- Grips the cord inside a lamp's head, so that turning the head or tugging the cord doesn't reach the wires' joints.
- The cord is round, 3.5 mm, with a soft sheath, and should be squeezed to 2.7 mm.
- Datum: the tips of two bosses, 6 mm across and 12 mm apart, with pilot holes for 2.9 mm tapping screws 9.5 mm long.
- Between the bosses runs a rib, 1.5 mm wide at its edge and set back 2.7 mm from the tips. The cord crosses it midway.
- Bare wires and warm LEDs are close by: the part must insulate and resist flame.
- It is fitted from one side with a screwdriver; 20,000 a year.

The rib already sets the squeeze, so the clamp only has to be a flat plate lying on the two bosses. Once it touches them the cord has 2.7 mm left, however hard the screws are tightened.

It is moulded in flame-retardant ABS, which insulates the wires nearby. The plate measures 20 x 8 mm and is 2.5 mm thick, with 3 mm corner radii. That gives 4 mm from each screw's middle to the edge, so the screw heads sit fully on plastic. Of a 9.5 mm screw, 7 mm is left for the boss.

The two holes are 3.2 mm and 12 mm apart, to match the bosses. The flattened cord, about 4 mm wide, lies in the 6 mm between those. Both faces are plain, so it can go in either way up.

The model, in OpenSCAD:

```openscad
// Cord clamp, drawn in its place in the head: the origin is the middle of the lens, on the seam of the shells.
//
// The bosses' tips are at z = -2, and the plate lies below them.

$fn = 96;

CLAMP_Z = -2;
SCREW_HOLE = 3.2;
CLAMP_SCREWS = [[92, 34], [104, 34]];

THICKNESS = 2.5;
CORNER_R = 3;
eps = 0.01;

x0 = CLAMP_SCREWS[0][0];
x1 = CLAMP_SCREWS[1][0];
y = CLAMP_SCREWS[0][1];

module plate() {
    translate([(x0 + x1) / 2, y, CLAMP_Z - THICKNESS])
        linear_extrude(THICKNESS)
            offset(r = CORNER_R)
                offset(delta = -CORNER_R)
                    square([x1 - x0 + 8, 8], center = true);
}

difference() {
    plate();
    for (p = CLAMP_SCREWS)
        translate([p[0], p[1], CLAMP_Z - THICKNESS - eps])
            cylinder(d = SCREW_HOLE, h = THICKNESS + 2 * eps);
}
```
